Offcuts fall from a trimmer into a shallow hopper over a conveyor belt. This is its far long wall, which guides them onto the middle 380 mm of the belt and covers the belt's edge.

Coordinates in mm: x from the belt's bend toward the tail, y from the centre line, z from the floor. The belt's top is at z 92.

- Frame rail: outer face at y 274.5, z 44 to 92; M8 screws at x 40 and 830, z 78.
- Incline wall: meets this one in a mitre through (−9, 276, 67), (115, 276, 138) and (26, 190, 98).
- End wall: its slope meets this one from (978, 276, 138) to (916, 228, 115.5).
- Upstand: movable from the other wall; three M5 screws at x 188, 508 and 828, y 230.
- Gussets: two, welded into the fold at x 270 and 680. They stand on the rail, so that neither load nor a hand presses the wall onto the belt.
- A rubber strip under the lower edge seals the last 5 mm.

All 10 kg of offcuts, 98 N, may land on it. Dry paper dust; 150 a year.

One fold makes both faces that the hopper needs. The upright lies flat on the rail and laps it by 25 mm, with two 9 mm holes for the M8 screws. From the rim at 138 mm the slope falls inward at 25°, to a lip 190 mm from the centre line. That drops 40 mm over 86 mm, so the hopper stays low under the trimmer. The lip ends 4.6 mm above the belt, which the rubber strip seals.

I use 1.5 mm stainless 304, laser-cut and folded; it welds to the end wall and polishes smooth for sliding paper. With all 98 N spread along the lip, 86 mm from the fold, the sheet sees 98 × 86 / 323 mm³ = 26 MPa.

The front edges are cut to the mitre and stop 0.3 mm short of it, measured along x, so the incline wall comes off freely. Three 6 mm holes in the slope take M5 weld nuts, ready for the upstand.

The model, in build123d:

```python
"""Far hopper wall."""

from math import cos, radians, sin, tan
from build123d import *

CLEAR = {3: 3.4, 4: 4.5, 5: 5.5, 6: 6.6, 8: 9}
SHEET = 1.5  # the inside bend radius is one thickness
SEAM = 0.3  # the front edges stop so far short of the incline wall's mitre, along x
SLOPE = 38
BELT_Z = 92
WALL_Y = 276
MEMBER_X, MEMBER_S, MEMBER_PITCH = (40, 830), (60, 484), 20
RAIL_H = 48
MEMBER_DROP = RAIL_H / 2
THROAT_Y = 190
WALL_DROP = 25
CREASE_H, WALL_PITCH = 21, 45
RIDGE_H = CREASE_H + (WALL_Y - THROAT_Y) * tan(radians(WALL_PITCH))
LIP_Z, HOPPER_PITCH = 98, 25
RIM_Z = LIP_Z + (WALL_Y - THROAT_Y) * tan(radians(HOPPER_PITCH))
END_X, END_LIP_X, END_PITCH = 978, 916, 20
END_LIP_Z = RIM_Z - (END_X - END_LIP_X) * tan(radians(END_PITCH))
END_LIP_Y = THROAT_Y + (END_LIP_Z - LIP_Z) / tan(radians(HOPPER_PITCH))
UPSTAND_Y = 262
UPSTAND_HOLE_X, UPSTAND_HOLE_Y = (188, 508, 828), 230
WELD_NUT_HOLE = 6


def polar(point, length, angle):
    return point[0] + length * cos(radians(angle)), point[1] + length * sin(radians(angle))


def rise(s, h):
    """A place on the incline, counted from the bend."""
    return polar(polar((0, 0), s, 180 - SLOPE), h, 90 - SLOPE)


def above_floor(point):
    return point[0], BELT_Z + point[1]


def up(s, h):
    """x and z of a place on the incline."""
    return above_floor(rise(s, h))


def mitre(z, h):
    """x and s of the place where the level z meets the incline's level h."""
    x = (h - (z - BELT_Z) * cos(radians(SLOPE))) / sin(radians(SLOPE))
    return x, (z - BELT_Z) * sin(radians(SLOPE)) - x * cos(radians(SLOPE))


SCREW_H = (MEMBER_PITCH / 2 - MEMBER_DROP, -MEMBER_PITCH / 2 - MEMBER_DROP)
WALL_SCREWS, FRAME_SCREWS = ([(x, BELT_Z + h) for x in MEMBER_X] + [up(s, h) for s in MEMBER_S] for h in SCREW_H)


def setback(angle, t=SHEET, r=SHEET):
    """From the outside corner of a fold to where its radius starts."""
    return (r + t) * tan(radians(angle / 2))


def wall_face(y, z, heading):
    """The outside face of a flange that runs along x and starts at the corner y, z."""
    return Plane((0, y, z), (1, 0, 0), (0, -sin(radians(heading)), cos(radians(heading))))


def flange(face, outline, t=SHEET):
    with BuildSketch(face) as blank:
        Polygon(*outline, align=None)
    extrude(blank.sketch, t, dir=face.z_dir)


def fold(face, at, ends, angle, t=SHEET, r=SHEET):
    """The bend that carries on from a flange's edge."""
    edge = Plane(face.from_local_coords((sum(ends) / 2, at, t / 2)), face.x_dir, face.y_dir)
    with BuildSketch(edge) as section:
        Rectangle(ends[1] - ends[0], t)
    revolve(section.sketch, Axis(face.from_local_coords((0, at, r + t)), face.x_dir), angle)


def drill(face, points, d, depth=SHEET):
    """Holes from a plane along its normal, or against it if the depth is negative."""
    with BuildSketch(face) as holes:
        with Locations(*points):
            Circle(d / 2)
    extrude(holes.sketch, depth, dir=face.z_dir, mode=Mode.SUBTRACT)


HOPPER_FACE = wall_face(WALL_Y, RIM_Z, 180 + HOPPER_PITCH)
UPSTAND_HOLES, HOPPER_HOLES = ([(x, (y - UPSTAND_HOLE_Y) / cos(radians(HOPPER_PITCH))) for x in UPSTAND_HOLE_X] for y in (UPSTAND_Y, WALL_Y))

back, run = setback(90 + HOPPER_PITCH), cos(radians(HOPPER_PITCH))
slope_l, corner_l, low = (WALL_Y - THROAT_Y) / run, (WALL_Y - END_LIP_Y) / run, BELT_Z - WALL_DROP
foot, rim, lip = (mitre(z, h)[0] + SEAM for z, h in ((low, -WALL_DROP), (RIM_Z, RIDGE_H), (LIP_Z, CREASE_H)))
ends = (rim + (lip - rim) * back / slope_l, END_X - (END_X - END_LIP_X) * back / corner_l)
outer = wall_face(WALL_Y, 0, 90)
with BuildPart() as wall:
    flange(outer, [(foot, low), (END_X, low), (END_X, RIM_Z - back), (rim + (foot - rim) * back / (RIM_Z - low), RIM_Z - back)])
    fold(outer, RIM_Z - back, ends, 90 + HOPPER_PITCH)
    flange(HOPPER_FACE, [(ends[0], back), (ends[1], back), (END_LIP_X, corner_l), (END_LIP_X, slope_l), (lip, slope_l)])
    drill(outer, WALL_SCREWS[:2], CLEAR[8])
    drill(HOPPER_FACE, HOPPER_HOLES, WELD_NUT_HOLE)

result = wall.part
```
